One base axis of our gantry is driven through a bevel gearbox that hangs inside the body's end. This plate closes that end, holds the gearbox, and carries the motor's housing outside. One per gantry, 300 a year.

From the body's middle plane and underside, mm:

- Body: 100 wide, walls up to 44; M4 threads at (±46, 5) and (±46, 36.5); 4 mm dowels, 5 proud, at (±16, 3.7). It stands on a table, which the plate must not touch.
- Gearbox: axis (0, 30), flange flush with the body's end, pilot 40 × 20, M4 threads 18 to each side of the axis both ways. The same pilot must centre the housing.
- Housing: 60 across flats, corners cut, covering the gearbox's screws. Four M5 on a 70 circle at 45° pass beside it and reach 8 past its face.

The belt pulls the gearbox inward with up to 830 N, 32 off the middle; output torque peaks at 10 N m.

The gearbox's pilot is 20 mm long and has to reach through into the housing. At 12 mm the plate leaves 8 mm of it standing out, so motor and gearbox are centred on each other directly. The 40 mm seat therefore goes right through.

The belt tries to pull the gearbox off the plate. The hardest loaded of its four M4 screws takes 830 / 4 = 208 N, plus 26.6 N m / 36 mm / 2 = 369 N from the belt's offset and 139 N from the torque: about 720 N. Their heads are sunk 4.4 mm, since the housing covers them. The same pull presses the plate onto the body.

Four M5 threads take the motor's long screws. Two reamed 4 mm holes and four 4.5 mm holes fit the body. The lower edge stays 0.2 mm above the table's level.

Material is 6061-T6, milled on both sides, with pilot and dowel holes cut in one holding.

CAD program (CadQuery, mm):

```python
"""X motor plate."""

import math
import cadquery as cq

WIDE = 50  # half width
MOTOR_PLATE_T = 12
PLATE_FOOT = 0.2
PORT_IN = 4
PORT_Z = (5, 36.5)
END_PIN_Y = 16
END_PIN_Z = 3.7
AXIS = 30  # height of gearbox and motor above the body's underside
FLANGE = 60
BOLT_CIRCLE = 70
GEARBOX_BOLTS = 36
GEARBOX_PILOT = 40
CLEAR = {2: 2.4, 3: 3.4, 4: 4.5, 5: 5.5}
COUNTERBORE = {3: 6.2, 4: 8, 5: 9.5}
LEAD_IN = 0.5
SLIP = 0.02
BOTH = (-1, 1)


def mirrored(side):
    """A whole outline from its right side."""
    return [*side, *[(-a, b) for a, b in reversed(side)]]


def ports(half, inset=PORT_IN, heights=PORT_Z):
    return [(s * (half - inset), z) for s in BOTH for z in heights]


def end_pins():
    return [(s * END_PIN_Y, END_PIN_Z) for s in BOTH]


FOOT_SINK = 4.4


def shouldered(half, bottom, top, corner):
    return mirrored([(half, bottom), (half, top - corner), (half - corner, top)])


points = shouldered(WIDE, PLATE_FOOT, AXIS + FLANGE / 2, 12)
thickness = MOTOR_PLATE_T
dowel = 4 + SLIP

plate = cq.Workplane("YZ").polyline(points).close().extrude(thickness)

# gearbox pilot
plate = (
    plate.faces(">X").workplane(origin=(thickness, 0, AXIS))
    .cskHole(GEARBOX_PILOT, GEARBOX_PILOT + 2 * LEAD_IN, 90)
)

# gearbox
plate = (
    plate.faces(">X").workplane(origin=(thickness, 0, AXIS))
    .rarray(GEARBOX_BOLTS, GEARBOX_BOLTS, 2, 2)
    .cboreHole(CLEAR[4], COUNTERBORE[4], FOOT_SINK)
)

# motor
plate = (
    plate.faces(">X").workplane(origin=(thickness, 0, AXIS))
    .rarray(BOLT_CIRCLE / math.sqrt(2), BOLT_CIRCLE / math.sqrt(2), 2, 2)
    .hole(5)
)

# dowels
plate = (
    plate.faces(">X").workplane(origin=(thickness, 0, 0))
    .pushPoints(end_pins())
    .cskHole(dowel, dowel + 2 * LEAD_IN, 90)
)

# body
plate = (
    plate.faces(">X").workplane(origin=(thickness, 0, 0))
    .pushPoints(ports(WIDE))
    .hole(CLEAR[4])
)

result = plate
```
